This is the housing that joins a detachable prosthetic hand to the socket's collar, whose face is the datum. The collar is 71 mm across, with a 49.4 mm bore and six M3 threads on a 59 mm circle. A lock lies in the bore, 5.1 mm below the face, and has to be kept from lifting.

From above comes the hand's 16.9 mm steel stem, which ends at 24.3 mm. A latch plate 4.5 mm thick and 24 wide, narrowing to 18 toward its button, slides 3.5 mm across it, from 29.7 mm up, with a 13 mm spring behind. Below the stem a key with a foot 30 × 13 × 3 mm rises to a stop at 20 mm and needs 3 mm of travel. A cap 52 mm across closes the top: its 45.96 mm pilot seats at 34.3 mm and its rim stands at 36.1 mm, held by four M3 screws from below on a 36 mm circle. The same screws hold a drained plate, 41.6 mm across and 1 mm thick, which closes the key's pocket at 14 mm and seats the key's spring. The hand pulls with 104 N, bends the collar joint with 8.3 N m and twists with 3.3 N m. Mud and water get in. 50 a year.

The stem and the latch both slide in this housing, wet and dirty, so I make it of acetal, which needs no bushes and doesn't rust. It is round, so it is turned; the channel, key pocket and screw holes are milled.

The skirt spreads from the 52 mm head to 70.4 mm at the collar, to reach the six screws. Bending loads the worst one with 8.3 N m × 29.5 / 2611 mm² = 94 N. A 49 mm spigot, 5 mm long, centres the housing and keeps the lock down.

The latch's channel is 4.7 mm deep and necks from 24.2 to 18.2 mm, so the latch's shoulders can't pass out. A narrow pocket behind it seats the spring, with its end relieved to leave a flat face.

The 17 mm bore is open downward and drains. Under it a pocket 30.1 × 13.1 mm guides the key's foot, takes the twist and stops the key at 20 mm. Below that the housing is hollowed to 42 mm, which saves weight and gives access to the cap's screws.

The model, in FreeCAD:

```python
"""Wrist body."""

import math
import FreeCAD as App
import Part
from FreeCAD import Vector

M3_CLEAR = 3.4
M3_COUNTERBORE = 6.3
LEAD_IN = 0.4
SKIRT_D, SKIRT_HIGH, SKIRT_BELLY = 70.4, 18.5, (32.8, 10)
HEAD_D = 52
HEAD_TOP = 36
SPIGOT_D, SPIGOT_NECK_D, SPIGOT_LONG = 49, 46, 5
HOLLOW_D, HOLLOW_TOP = 42, 14
CAP_PILOT_D = 46
CAP_SEAT = 34.3
SKIRT_SCREWS = 6
SKIRT_PCD = 59
SKIRT_SEAT = 10.4
CAP_SCREW_PCD = 36
CAP_SCREW_ANGLES = (60, 120, 240, 300)
BORE_D, BORE_LEAD = 17, 0.3  # the stem runs in the acetal itself: here its last 5 mm, nose included, below the slide; above the slide the cap guides it
RAMP_ANGLE = 41  # of the stem's nose, the bore's mouths and the slide's ramp, from the axis; they are wiped with PTFE grease
RAMP_RUN = 1 / math.tan(math.radians(RAMP_ANGLE))
CHANNEL_FLOOR, SLIDE_PLAY, SLIDE_TRAVEL = 29.6, 0.1, 3.5
SLIDE_WIDE = 24
BUTTON_WIDE = 18
SLIDE_TAIL, SLIDE_SHOULDER, SLIDE_CORNER_R, SLIDE_NECK_R = -11, 12, 2, 5.5
SPRING_FITTED = 13
SPRING_SEAT = -9.3
SPRING_ROOM = 5
SPRING_RELIEF = (3, 8)
CHANNEL_TAIL = SLIDE_TAIL - SLIDE_TRAVEL - 0.3
KEY_PLAY = 0.1
KEY_SINK = 3
KEY_LONG = 30
KEY_WIDE = 13
KEY_THICK = 3
KEY_CORNER_R = 3.3
KEY_Z = HOLLOW_TOP + KEY_SINK
KEY_POCKET_TOP = KEY_Z + KEY_THICK


def polar(radius, angle):
    return radius * math.cos(math.radians(angle)), radius * math.sin(math.radians(angle))


SKIRT_HOLES = [polar(SKIRT_PCD / 2, 30 + k * 360 / SKIRT_SCREWS) for k in range(SKIRT_SCREWS)]
CAP_HOLES = [polar(CAP_SCREW_PCD / 2, angle) for angle in CAP_SCREW_ANGLES]


def rounded_face(corners):
    """A face in XY from its corners (x, y, radius); radius 0 leaves a corner sharp."""
    points = [Vector(x, y, 0) for x, y, _ in corners]
    starts, mids, ends = [], [], []
    for k, (_, _, radius) in enumerate(corners):
        corner = points[k]
        before = (points[k - 1] - corner).normalize()
        after = (points[(k + 1) % len(points)] - corner).normalize()
        half_angle = before.getAngle(after) / 2
        setback = radius / math.tan(half_angle)
        starts.append(corner + before * setback)
        mids.append(corner + (before + after).normalize() * (radius / math.sin(half_angle) - radius))
        ends.append(corner + after * setback)
    edges = []
    for k, (_, _, radius) in enumerate(corners):
        edges.append(Part.LineSegment(ends[k - 1], starts[k]).toShape())
        if radius:
            edges.append(Part.Arc(starts[k], mids[k], ends[k]).toShape())
    return Part.Face(Part.Wire(edges))


def slide_plan(play=0, tail=SLIDE_TAIL, nose=HEAD_D):
    """The lock slide from above, or with play its channel: sloping shoulders keep it in the housing."""
    wide, narrow = SLIDE_WIDE / 2 + play, BUTTON_WIDE / 2 + play
    half = [(tail, -wide, SLIDE_CORNER_R), (SLIDE_SHOULDER - play, -wide, SLIDE_CORNER_R),
            (SLIDE_SHOULDER - play + wide - narrow, -narrow, SLIDE_NECK_R), (nose, -narrow, 0)]
    return rounded_face(half + [(x, -y, radius) for x, y, radius in half[::-1]])


def slide_channel():
    return slide_plan(SLIDE_PLAY, CHANNEL_TAIL, HEAD_D / 2 + 8)


def channel_plan():
    """The slide's channel and the spring's pocket, whose end is relieved to give a flat seat."""
    end, room = SPRING_SEAT - SPRING_FITTED, SPRING_ROOM / 2
    relief_long, relief_wide = SPRING_RELIEF
    middle, inner = end + relief_long / 2, end + relief_long
    sides = Part.makePolygon([Vector(inner, -room, 0), Vector(SPRING_SEAT, -room, 0),
                              Vector(SPRING_SEAT, room, 0), Vector(inner, room, 0)])
    spring = Part.Wire(sides.Edges + [
        Part.Arc(Vector(inner, room, 0), Vector(middle, relief_wide / 2, 0), Vector(end, room, 0)).toShape(),
        Part.LineSegment(Vector(end, room, 0), Vector(end, -room, 0)).toShape(),
        Part.Arc(Vector(end, -room, 0), Vector(middle, -relief_wide / 2, 0), Vector(inner, -room, 0)).toShape(),
    ])
    return [slide_channel(), Part.Face(spring)]


def key_foot(play=0):
    x, y = (KEY_LONG + play) / 2, (KEY_WIDE + play) / 2
    return rounded_face([(-x, -y, KEY_CORNER_R), (x, -y, KEY_CORNER_R), (x, y, KEY_CORNER_R), (-x, y, KEY_CORNER_R)])


head, pilot, bore, hollow = HEAD_D / 2, CAP_PILOT_D / 2, BORE_D / 2, HOLLOW_D / 2
channel, pocket = channel_plan(), key_foot(KEY_PLAY)

skirt = Part.Arc(Vector(SKIRT_D / 2, 0, 0), Vector(SKIRT_BELLY[0], 0, SKIRT_BELLY[1]), Vector(head, 0, SKIRT_HIGH)).toShape()
outline = Part.makePolygon([Vector(x, 0, z) for x, z in [
    (head, SKIRT_HIGH), (head, HEAD_TOP - LEAD_IN), (head - LEAD_IN, HEAD_TOP), (pilot + LEAD_IN, HEAD_TOP), (pilot, HEAD_TOP - LEAD_IN),
    (pilot, CAP_SEAT), (bore + BORE_LEAD, CAP_SEAT), (bore + BORE_LEAD, CHANNEL_FLOOR), (bore, CHANNEL_FLOOR - BORE_LEAD * RAMP_RUN),
    (bore, HOLLOW_TOP), (hollow, HOLLOW_TOP), (hollow, -SPIGOT_LONG), (SPIGOT_D / 2 - LEAD_IN, -SPIGOT_LONG),
    (SPIGOT_D / 2, LEAD_IN - SPIGOT_LONG), (SPIGOT_NECK_D / 2, -LEAD_IN), (SPIGOT_NECK_D / 2 + LEAD_IN, 0), (SKIRT_D / 2, 0)]])
body = Part.Face(Part.Wire([skirt] + outline.Edges)).revolve(Vector(0, 0, 0), Vector(0, 0, 1), 360)

for plan in channel:
    body = body.cut(plan.translated(Vector(0, 0, CHANNEL_FLOOR)).extrude(Vector(0, 0, HEAD_TOP - CHANNEL_FLOOR)))
body = body.cut(pocket.translated(Vector(0, 0, HOLLOW_TOP)).extrude(Vector(0, 0, KEY_POCKET_TOP - HOLLOW_TOP)))
for x, y in SKIRT_HOLES:
    body = body.cut(Part.makeCylinder(M3_CLEAR / 2, SKIRT_HIGH, Vector(x, y, 0)))
    body = body.cut(Part.makeCylinder(M3_COUNTERBORE / 2, SKIRT_HIGH - SKIRT_SEAT, Vector(x, y, SKIRT_SEAT)))
for x, y in CAP_HOLES:
    body = body.cut(Part.makeCylinder(M3_CLEAR / 2, CAP_SEAT - HOLLOW_TOP, Vector(x, y, HOLLOW_TOP)))

result = body.removeSplitter()
Part.show(result)
```
